The links that carry a dozer's ripper swing on greased pins. Each link eye gets two of these bearings, one pressed in from each side.

- Link: 50.8 mm thick, bored 55 mm, with an end radius of at least 48 mm.
- Pin: 44.94 mm, hardened and ground.
- Grease arrives at the middle of the link's thickness and must reach both bearings.
- The link stands between two cheeks set 72 mm apart. Welding can draw them up to 1.9 mm closer, and the link must still move freely without rubbing on them itself.
- Worst load 161 kN per eye, shared by the two bearings, at a slow swing of 71° in all.
- Dust, mud and shocks.

80 a year.

Slow swinging under heavy load, with grease and dirt, calls for bronze on a hard pin. I turn the bush from cast phosphor-bronze tube.

Its sleeve is 24 mm long. Two of them leave 2.8 mm open in the middle of the link, and the grease enters there. The outside is 55.08 mm for a press fit; the bore is turned to 45.16 mm and closes to about 45.08 mm.

The flange is 9.35 mm thick and 74 mm across. Over both flanges the link measures 69.5 mm, so it has 2.5 mm of end play, and 0.6 mm is left when the cheeks have drawn in fully. The bronze meets the cheeks and the link does not.

The bore runs on through the flange, so about 32 mm of it bears: 80.5 kN / (45 × 32 mm²) = 56 MPa. That is high, and acceptable only because the motion is slow and the pin is greased.

CAD program (OpenSCAD, mm):

```openscad
// Link bush.

$fn = 96;

T51 = 50.8;
BUSH_GRIP = 0.08;  // a bronze bush is so much larger than its ground or bored seat; its bore closes by as much, and is turned that much wider

PIN = 45;
FORK_GAP = 72;
LINK_BUSH = 55;
LINK_PLAY = 2.5;  // the end play of a link between its cheeks takes up what they draw in welding

bore = (PIN + BUSH_GRIP) / 2 + 0.04;
seat = (LINK_BUSH + BUSH_GRIP) / 2;
flange = (FORK_GAP - LINK_PLAY - T51) / 2;

// The half section (radius, z) of a round piece.
module bush() {
    rotate_extrude()
        polygon([
            [bore + 0.5, -24],
            [seat - 1, -24],
            [seat, -22],
            [seat, 0],
            [37, 0],
            [37, flange],
            [bore + 1, flange],
            [bore, flange - 1],
            [bore, -23.5]
        ]);
}

bush();
```
